A lamp board in a wafer prealigner lies under a sheltering metal hood. Two posts carry the hood at its back; its front end needs a support standing on the board, 69 mm forward of them. Please design that support, 60 a year.

Measure from the board's upper face, on the axis of the M3 screw that clamps this corner. The underside of the hood's roof is at 14.9 mm and must stay there, because a carriage passes 3 mm above the hood. The screw comes down through a 3.4 mm hole in the roof and a 3.2 mm hole in the 1.6 mm board, into a threaded pillar 6 mm across beneath it. The hood's nearest side wall is 7.5 mm from the axis.

The screw is tightened to 0.5 N·m; nothing else loads the support. The surroundings are a clean room at 20 to 25 °C.

Without a support here, tightening the screw would pull the hood's free front end down toward the board. A plain sleeve round the screw closes the 14.9 mm gap and carries the clamp force straight to the board and pillar.

It is 6 mm across, the same as the pillar, so the board is squeezed between two faces in line and is not bent. That also leaves 4.5 mm to the hood's side wall. The 3.4 mm bore gives the M3 screw 0.2 mm all round and leaves a 1.3 mm wall.

At 0.5 N·m the screw pulls roughly 830 N (0.5 / (0.2 x 0.003 m)). Over the sleeve's 19.2 mm² that is 43 MPa, which 6061-T6 aluminium carries well below yield, while a soft plastic would creep and let the screw loosen.

Drawn 6 mm bar already has the outside size, so the sleeve is only drilled and parted off to length, then tumbled and anodised black.

The model, in OpenSCAD:

```openscad
// Hood spacer.

$fn = 96;

clearance_m3 = 3.4;
board_t = 1.6;
spacer_d = 6;
hood_top = 230;
hood_wall = 2.5;
lamp_board_top = 211 + board_t;
bore = clearance_m3;
d = spacer_d;
length = hood_top - hood_wall - lamp_board_top;
eps = 0.01;

difference() {
    cylinder(d = d, h = length);
    translate([0, 0, -eps])
        cylinder(d = bore, h = length + 2 * eps);
}
```
